At the nose of a small camera drone, two spacers hold the upper deck 24 mm above the lower one, with their axes 25.4 mm apart. A camera 20 mm wide tilts between them, so its side passes 2.7 mm from each axis. A thin upright plate ends behind each spacer, with its nearest corner 3.1 mm from the axis. M3 x 6 screws enter both ends through decks 2.5 mm thick. The battery can push 8 N sideways at the upper end. Parts are wetted by grass; we need 600 a year, and a spanner must hold them during assembly.

The camera's side, 2.7 mm from the axis, decides the thickness. In 5 mm hexagon bar the flats lie at 2.5 mm and leave 0.2 mm; 6 mm bar would reach 3 mm and foul. The corners lie at 2.89 mm. They clear the plate behind, but would touch the camera, so a flat must be turned toward it.

So thin a piece still needs an M3 thread at each end, with 1 mm of wall beside it. That calls for a strong alloy: aluminium 7075-T6, turned, tapped 5 mm deep and anodised.

The hexagon runs 4 mm from each end. Then a short arc leads to a straight waist of 4.2 mm diameter and 9 mm length, where the gap to the camera grows to 0.6 mm.

The most stressed section is the ring at the end face: 8 N × 24 mm / 7.4 mm³ = 26 MPa, which is little for this alloy.

CAD program (CadQuery, mm):

```python
"""Front standoff."""

from math import cos, radians, tan
import cadquery as cq

LEAD_IN = 0.3
STANDOFF_L = 24.0
M3, M3_PITCH = 3.0, 0.5
FRONT_AF, FRONT_HEX_L, FRONT_WAIST, FRONT_BLEND_L = 5.0, 4.0, 4.2, 3.5  # slim, so that the camera tilts between the two spacers
STANDOFF_CHAMFER = 30.0
STANDOFF_LAND = 0.1  # the end face stops this far inside the flats
THREAD_DEPTH, TAP_DRILL_DEPTH = 5.0, 6.5


def across_corners(af):
    return af / cos(radians(30))


def turned_d(af):
    """Waist and chamfers run out at this diameter, just outside the bar's corners."""
    return round(across_corners(af) + 0.1, 1)


def blend_radius(af, waist, length):
    """The arc that leaves the waist tangentially and runs out after this length."""
    rise = (turned_d(af) - waist) / 2
    return (length**2 + rise**2) / (2 * rise)


af = FRONT_AF
hex_l = FRONT_HEX_L
waist = FRONT_WAIST
blend_l = FRONT_BLEND_L

outer, face, middle = turned_d(af) / 2, af / 2 - STANDOFF_LAND, STANDOFF_L / 2
chamfer_l = (outer - face) * tan(radians(STANDOFF_CHAMFER))
blend_r = blend_radius(af, waist, blend_l)

post = (
    cq.Workplane("XZ")
    .lineTo(face, 0)
    .lineTo(outer, chamfer_l)
    .lineTo(outer, hex_l)
    .radiusArc((waist / 2, hex_l + blend_l), blend_r)
    .lineTo(waist / 2, STANDOFF_L - hex_l - blend_l)
    .radiusArc((outer, STANDOFF_L - hex_l), blend_r)
    .lineTo(outer, STANDOFF_L - chamfer_l)
    .lineTo(face, STANDOFF_L)
    .lineTo(0, STANDOFF_L)
    .close()
    .revolve(360, (0, 0), (0, 1))
)

core = (M3 - M3_PITCH) / 2
bore = (
    cq.Workplane("XZ")
    .polyline([
        (0, 0), (M3 / 2 + LEAD_IN, 0), (M3 / 2, LEAD_IN), (M3 / 2, THREAD_DEPTH), (core, THREAD_DEPTH), (core, TAP_DRILL_DEPTH),
        (0, TAP_DRILL_DEPTH + core / tan(radians(59))),
    ])
    .close()
    .revolve(360, (0, 0), (0, 1))
)
post = post.cut(bore).cut(bore.mirror("XY", (0, 0, middle)))

hex_bar = cq.Workplane("XY").polygon(6, across_corners(af)).extrude(STANDOFF_L)

result = post.intersect(hex_bar)
```
